In a gantry cell, each corner post carries a riser that holds the end of an overhead beam. This part is the riser's foot, where it comes apart from the post for transport. Datum: the post's axis, x toward the middle of the cell.

- Below: a flat steel plate with M10 threads at x = 110 and 340, y = ±38.
- Above: a 120 mm square steel tube lying along y, centred on x = 0, and an upright steel rib 5 mm thick on y = 0, from x = 60 to 370. Both stay on the part for good.
- Guards lie against the planes x = −60 and, on one side, y = 60 or −60. Nothing may pass them.
- Worst load: the bridge running into its end stops, which tilts the joint along x with 3.0 kNm.
- Dry hall; 120 a year.

The joint has to pass 3.0 kNm from a thin rib into four bolts and still come apart. I use a flat plate of S235, which welds readily to the tube and rib, laser cut with its holes in one setting.

The plate runs from x = −60 to 380, so it lies under the whole tube and 10 mm past the rib's end. It is 120 mm wide, flush with the guard planes. Four plain 11 mm holes match the M10 threads below, so the bolts go in from above.

The bolt rows are 230 mm apart: 3000 / 0.23 = 13 kN, or 6.5 kN a bolt. Each bolt pulls 35.5 mm from the rib's face. With about 70 mm of plate working, 10 mm thickness gives 6500 × 35.5 / (70 × 10² / 6) = 198 MPa, still below the 235 MPa at which S235 yields, in an event that should be rare. The plate is symmetrical about the rib, so one piece serves all four corners.

CAD program (FreeCAD, mm):

```python
"""Riser lower flange."""

import FreeCAD as App
import Part
from FreeCAD import Vector


def grid(us, vs):
    return [(u, v) for u in us for v in vs]


def pair(half, middle=0):
    return (middle - half, middle + half)


CLEAR = {4: 4.5, 5: 5.5, 6: 6.6, 8: 9, 10: 11, 12: 13}  # ISO 273
POST = 120
RISER_T = 10
RISER_BOLTS = grid((110, 340), pair(38))


def holes(d, start, end, at):
    return [Part.makeCylinder(d / 2, end - start, Vector(u, v, start)) for u, v in at]


reach = 380
d = CLEAR[10]
bolts = RISER_BOLTS

plate = Part.makeBox(reach + POST / 2, POST, RISER_T, Vector(-POST / 2, -POST / 2, 0))
corners = [e for e in plate.Edges if abs(e.CenterOfMass.z - RISER_T / 2) < 1e-6]
plate = plate.makeFillet(4, corners)

result = plate.cut(holes(d, 0, RISER_T, bolts))
Part.show(result)
```
